Heights are from the hob.
- Job: heat at least 400 ml of water, kept below the relief valve, and build brewing pressure.
- Upper chamber: screws on with an internal right-hand M84 x 2.5 thread, 96 to 103 mm up. Its 91 mm collar starts at 96.
- Seal: reached through a 79.2 mm opening. The sealing rim must stand at 109 mm.
- Funnel: hangs in the mouth, its 76 mm flange, 0.8 mm thick, flush with the rim. The cup is 72.6 mm outside, and the tube ends at 9 mm.
- Relief valve: M8 x 0.75, 8.5 mm long, square to the wall at 76 mm. Its washer is 11.5 mm across.
- Loads: 1.5 bar at 120 °C; 6 bar cold proof without permanent set.
- Stands within a 145 mm hob ring.
- Metal dies have no side slides.
- 200,000 a year.

The mouth is 73.6 mm wide and the room below it about 100 mm, so no steel core could be withdrawn. The boiler is gravity die cast in A356 round a sand core, then turned at base, shoulder and neck.

The flat floor governs. At 3.9 mm it sees 0.75 × 0.6 × 50.3² / 3.9² = 75 MPa in the proof test, against about 90 at yield. Walls are 3.5 mm, with R3 at the floor. The ten sides give a grip for tightening.

The rim is 78.8 mm across, 0.2 mm clear of its opening all round. A recess 0.8 mm deep sinks the funnel's flange flush, and a short 73.6 mm land centres the cup. The shoulder ends at 93 mm, 3 mm under the collar.

Inside the wall, a boss gives the valve a tapped hole 7.4 mm long. The plain wall under the spot face would give 2.5.

The model, in CadQuery:

```python
"""Boiler."""

from math import atan, cos, degrees, pi, radians, sin, tan
import cadquery as cq

SIDES = 10
FLAT = cos(pi / SIDES)  # radius to a facet over radius to an edge
THREAD_D = 84
THREAD_CHAMFER = 1.6
THREAD_TOP = 105
SPIGOT_D, NECK_TOP = 78.8, 109  # the plain rim that reaches the gasket through its lip
BASE_R, SHOULDER_R, SHOULDER_Z = 57, 47, 93  # radii to the edges
FOOT = [(54, 0), (58, 4)]  # turned chamfer round the base
SHOULDER = [(48.5, 87.5), (44.5, SHOULDER_Z)]  # turned cone over the facets
SHOULDER_ROUND = 2
BOILER_WALL, BOILER_FLOOR, FLOOR_ROUND = 3.5, 3.9, 3
ROOF = [(BASE_R, 71.5), (42, SHOULDER_Z - BOILER_WALL, 4)]  # inside of the shoulder
NECK_RELIEF_D, NECK_RELIEF_W, FLANGE_SEAT_D = 80.5, 3.5, 76.4
MOUTH_D, MOUTH_H, THROAT_D = 73.6, 4, 75.5  # a short land centres the funnel, and the neck is relieved below it
VALVE_Z = 76
VALVE_BOSS_D, VALVE_BOSS_H, SPOT_D, SPOT_H = 15, 8.4, 11.8, 1  # boss inside, spot face under the washer
LEAN = degrees(atan((BASE_R - SHOULDER_R) * FLAT / SHOULDER_Z))
VALVE_SEAT = cq.Plane(
    origin=(BASE_R * FLAT - VALVE_Z * tan(radians(LEAN)), 0, VALVE_Z),
    xDir=(0, 1, 0),
    normal=(cos(radians(LEAN)), 0, sin(radians(LEAN))),
)
FUNNEL_T = 0.8
NECK = [(NECK_RELIEF_D / 2, SHOULDER_Z), (NECK_RELIEF_D / 2, SHOULDER_Z + NECK_RELIEF_W), (THREAD_D / 2, SHOULDER_Z + NECK_RELIEF_W),
        (THREAD_D / 2, THREAD_TOP - THREAD_CHAMFER), (THREAD_D / 2 - THREAD_CHAMFER, THREAD_TOP), (SPIGOT_D / 2, THREAD_TOP), (SPIGOT_D / 2, NECK_TOP, 0.2)]
THROAT = [(THROAT_D / 2, NECK_TOP - MOUTH_H - (THROAT_D - MOUTH_D)), (MOUTH_D / 2, NECK_TOP - MOUTH_H)]
MOUTH = [(MOUTH_D / 2, NECK_TOP - FUNNEL_T - 0.3), (MOUTH_D / 2 + 0.3, NECK_TOP - FUNNEL_T), (FLANGE_SEAT_D / 2, NECK_TOP - FUNNEL_T), (FLANGE_SEAT_D / 2, NECK_TOP)]
VALVE_D = 8


def turned(points):
    """A turned body through (radius, height) or (radius, height, corner radius)."""
    body = (
        cq.Workplane("XZ")
        .polyline([p[:2] for p in points])
        .close()
        .revolve(360, (0, 0, 0), (0, 1, 0))
    )
    for x, z, radius in (p for p in points if len(p) == 3):
        body = (
            body.edges("%CIRCLE")
            .filter(lambda e: abs(e.radius() - x) < 1e-4 and abs(e.Center().z - z) < 1e-4)
            .fillet(radius)
        )
    return body


def boiler_facets(inset=0, bottom=-5):
    """The leaning facets, from the given height to above the neck."""
    radius = BASE_R - (inset + bottom * tan(radians(LEAN))) / FLAT
    return (
        cq.Workplane("XY")
        .polygon(SIDES, 2 * radius)
        .extrude(NECK_TOP + 5 - bottom, taper=LEAN)
        .rotate((0, 0, 0), (0, 0, 1), 180 / SIDES)
        .translate((0, 0, bottom))
    )


def boiler_outside(profile):
    """The solid boiler: its facets within a turned profile."""
    return boiler_facets().intersect(turned(profile))


def boiler_room(mouth):
    """What water and steam fill, up to the given profile of the mouth."""
    roof = ROOF[1][1]
    boss = cq.Solid.makeCone(
        VALVE_BOSS_D / 2 + 1, VALVE_BOSS_D / 2 - 1, VALVE_BOSS_H, VALVE_SEAT.origin, VALVE_SEAT.zDir * -1
    )
    boss_root = VALVE_SEAT.origin - VALVE_SEAT.zDir * BOILER_WALL
    return (
        boiler_facets(BOILER_WALL, BOILER_FLOOR)
        .edges("<Z")
        .fillet(FLOOR_ROUND)
        .intersect(turned([(0, 0), (BASE_R, 0), *ROOF, (0, roof)]))
        .union(turned([(0, roof - 1), (mouth[0][0], roof - 1), *mouth, (0, mouth[-1][1])]))
        .cut(cq.Workplane(obj=boss))
        .edges(cq.selectors.NearestToPointSelector(boss_root.toTuple()))
        .fillet(1.5)
    )


boiler = (
    boiler_outside([(0, 0), *FOOT, SHOULDER[0], (*SHOULDER[1], SHOULDER_ROUND), *NECK, (0, NECK_TOP)])
    .cut(boiler_room(THROAT + MOUTH))
    .cut(cq.Workplane(VALVE_SEAT).circle(VALVE_D / 2).extrude(-(VALVE_BOSS_H + 1)))
    .cut(cq.Workplane(VALVE_SEAT).circle(SPOT_D / 2).extrude(-SPOT_H))
)

result = boiler
```
